A countertop ice maker stands on four of these, one near each corner of its steel base, and they must keep the compressor's hum out of the worktop and stop the machine from sliding on a wet surface. Each meets the flat underside of the base, 17.5 mm above the worktop, at a 2.7 mm pilot hole in 1 mm sheet with a collar that rises another 1.1 mm. Full of water the machine weighs 13 kg, and with a 25 N jug set on one corner the worst-placed foot carries up to 75 N; 400,000 are needed a year.

The foot needs grip and some give, so it is natural rubber, compression moulded and parted at its top face. It tapers from 30 mm at the base to 28 mm at the worktop, which lets it leave the mould.

A 3.5 mm tapping screw holds it. The screw's head must not touch the worktop, so it sits up inside a 14 mm recess under a 4 mm web, 13.5 mm above the surface. The web has a 3.9 mm hole. A 9.5 mm screw passes the web and the 2.1 mm of sheet and collar with thread to spare.

The ring left on the worktop is about 25 mm outside and 14 mm inside, or 340 mm². So 75 N gives 0.22 MPa, which is light for rubber. The lower outer edge is rounded by 1.5 mm.

The model, in CadQuery:

```python
"""Foot."""

from math import radians, tan
import cadquery as cq

BASE_Z = 17.5
FOOT_D, FOOT_WEB = 30, 4
CLEAR = 3.9


def lean(height, angle):
    return abs(height) * tan(radians(angle))


depth = BASE_Z - FOOT_WEB
pocket = cq.Solid.makeCone(14 / 2, 14 / 2 - lean(depth, 3), depth)

result = (
    cq.Workplane(obj=cq.Solid.makeCone(FOOT_D / 2 - 1, FOOT_D / 2, BASE_Z))
    .faces("<Z")
    .edges()
    .fillet(1.5)
    .cut(cq.Workplane(obj=pocket))
    .faces(">Z")
    .workplane(origin=(0, 0, BASE_Z))
    .hole(CLEAR)
)
```
